- Takes a servo motor's torque to a large gear inside a robot's elbow.
- Datum: the motor's flange face. The shaft is 24 mm, with a shoulder at 10 mm and its end at 58 mm. It has an 8 mm wide key, 3 mm proud, and an M8 thread in the end.
- Mating gear: module 2, 60 straight teeth, 20°, face from 88 to 106 mm, centre distance 90 mm.
- Two other gears turn on that same axis, 124 mm across, between 36 and 80 mm from the datum. They must not be touched.
- Torque 10 N m steady, 25 N m peak, up to 4,000 rpm, both ways, in grease.
- Teeth cannot be ground.
- 200 pieces a year.

The mesh lies 30 mm beyond the end of the motor's shaft, so the pinion is a long sleeve with teeth only at its far end.

A centre distance of 90 mm at module 2 leaves 30 teeth. The toothed part is 20 mm wide, 1 mm more than its partner on each side, so small errors along the axis do no harm. At peak the tooth force is 25 / 0.03 = 830 N, or about 65 MPa in tooth bending.

The sleeve is 42 mm outside. Beside the two other gears this leaves 90 − 62 − 21 = 7 mm. It runs from the shaft's shoulder at 10 mm to 107 mm, and a long M8 screw can clamp it from the end.

It is turned, hobbed and broached for the key, then case-hardened. Since the teeth cannot be ground, they are hobbed to finished size with a little backlash for distortion. Only the bore is ground afterwards.

The model, in CadQuery:

```python
"""J4 pinion."""

import math
import cadquery as cq

CASE_REAR = -24
WRIST_MODULE, WRIST_TEETH, GEAR_W = 2, 30, 18
WRIST_DRIVE_X = 64  # x of its gears
KEY_WIDE, KEY_PROUD = 8, 3  # DIN 6885 for the 24 shaft
LEAD_IN = 0.5


def polar(radius, angle):
    return radius * math.cos(math.radians(angle)), radius * math.sin(math.radians(angle))


BACKLASH = 0.05  # of the module


def flank(module, count, backlash=BACKLASH):
    """(radius, half angle) from root to tip of a 20 degree involute tooth."""
    pitch, involute = module * count / 2, lambda a: math.tan(a) - a
    base, root = pitch * math.cos(math.radians(20)), pitch - 1.25 * module
    at_base = (math.pi / 2 - backlash) / count + involute(math.radians(20))
    start = max(base, root + 0.1 * module)
    radii = [start + (pitch + module - start) * f for f in (0, 0.12, 0.35, 0.65, 1)]
    points = [(r, math.degrees(at_base - involute(math.acos(base / r)))) for r in radii]
    return [(root, points[0][1]), *points]


def tooth_gap(module, count, width):
    """The gap of a spur gear whose first tooth points along x."""
    step = 360 / count
    near, far = ([polar(r, a if side else step - a) for r, a in flank(module, count)] for side in (1, 0))
    return (
        cq.Workplane("XY")
        .moveTo(*near[0])
        .lineTo(*near[1])
        .spline(near[2:], includeCurrent=True)
        .lineTo(*polar(module * (count / 2 + 2), step / 2))
        .lineTo(*far[-1])
        .spline(far[-2:0:-1], includeCurrent=True)
        .lineTo(*far[0])
        .close()
        .extrude(width)
    )


SHAFT_SHOULDER = 10

bore = 24
hub = 42
tip = WRIST_MODULE * (WRIST_TEETH / 2 + 1)
z0 = SHAFT_SHOULDER
teeth_z0 = WRIST_DRIVE_X - CASE_REAR - 1
z1 = WRIST_DRIVE_X - CASE_REAR + GEAR_W + 1

# A keyed sleeve from z0 to z1 that carries teeth
piece = (
    cq.Workplane("XZ")
    .moveTo(bore / 2 + LEAD_IN, z0)
    .lineTo(hub / 2 - LEAD_IN, z0)
    .lineTo(hub / 2, z0 + LEAD_IN)
    .lineTo(hub / 2, teeth_z0 - 1)
    .radiusArc((hub / 2 + 1, teeth_z0), 1)
    .lineTo(tip - LEAD_IN, teeth_z0)
    .lineTo(tip, teeth_z0 + LEAD_IN)
    .lineTo(tip, z1 - LEAD_IN)
    .lineTo(tip - LEAD_IN, z1)
    .lineTo(bore / 2 + LEAD_IN, z1)
    .lineTo(bore / 2, z1 - LEAD_IN)
    .lineTo(bore / 2, z0 + LEAD_IN)
    .close()
    .revolve(360, (0, 0, 0), (0, 1, 0))
)

gap = tooth_gap(WRIST_MODULE, WRIST_TEETH, z1 - teeth_z0).translate((0, 0, teeth_z0)).val()
gaps = [gap.rotate((0, 0, 0), (0, 0, 1), k * 360 / WRIST_TEETH) for k in range(WRIST_TEETH)]
piece = piece.cut(cq.Workplane(obj=cq.Compound.makeCompound(gaps)))

keyway = cq.Workplane("XY", origin=(0, 0, z0)).box(
    bore / 2 + KEY_PROUD + 0.3, KEY_WIDE, z1 - z0, centered=(False, True, False)
)

result = piece.cut(keyway)
```
